- Butterfly that throttles a smoker's chimney. Shut, it must cover at least 80% of the bore but never seal it.
- Datum: middle of the damper's shaft.
- Bore: 58 mm square, inner corner radius 1, centred on the datum.
- Shaft: a hexagon 5 across flats and 54 long. The plate lies on one flat, 2.5 from the axis, over two M3 threads at ±15 along the shaft.
- Four straps, 14 wide and 1 thick, lie on the middles of the bore's walls, from 6 above the axis upward.
- It turns a quarter turn, by finger, and must touch nothing.
- It is fitted after the shaft, edge first through a 56 mm round hole.
- Smoke at 120 °C, with sticky, acid condensate.
- 30,000 needed each year.

A plate 52 along the shaft and 54 across it covers 2,808 of the bore's 3,364 mm², or 83%. Less the shaft's ends, about 520 mm² always stays open for fumes.

The 54 mm side also passes edge first through the 56 mm hole. Because the plate sits off the shaft's axis, its far edge swings at √(27² + 3.5²) = 27.2. That clears the wall by 1.8 and the straps by 1.4, enough for some tar to build up.

I use 1 mm stainless 304, bare, so no coating thickness eats into these gaps and the condensate does not rust it. The plate is flat, with 2 mm corners and two 3.4 mm holes for M3 screws, and one press stroke makes it.

The part in FreeCAD (millimetres):

```python
"""Damper plate. Its upper face lies on the shaft, which runs along X; the datum, the shaft's middle, is at (0, 0, 3.5)."""

import FreeCAD as App
import Part
from FreeCAD import Vector

MEDIUM = 1.0
CLEAR = {3: 3.4, 4: 4.5, 5: 5.5, 6: 6.6, 8: 8.4, 10: 10.5}  # clearance holes, ISO 273
PLATE_SCREWS = (-15, 15)
BUTTERFLY = (52, 54)  # leaves a sixth of the bore open

width, length = BUTTERFLY
plate = Part.makeBox(width, length, MEDIUM, Vector(-width / 2, -length / 2, 0))
corners = [e for e in plate.Edges if e.BoundBox.ZLength > MEDIUM / 2]
plate = plate.makeFillet(2, corners)

holes = [
    Part.makeCylinder(CLEAR[3] / 2, MEDIUM + 2, Vector(x, 0, -1))
    for x in PLATE_SCREWS
]
result = plate.cut(holes)
Part.show(result)
```
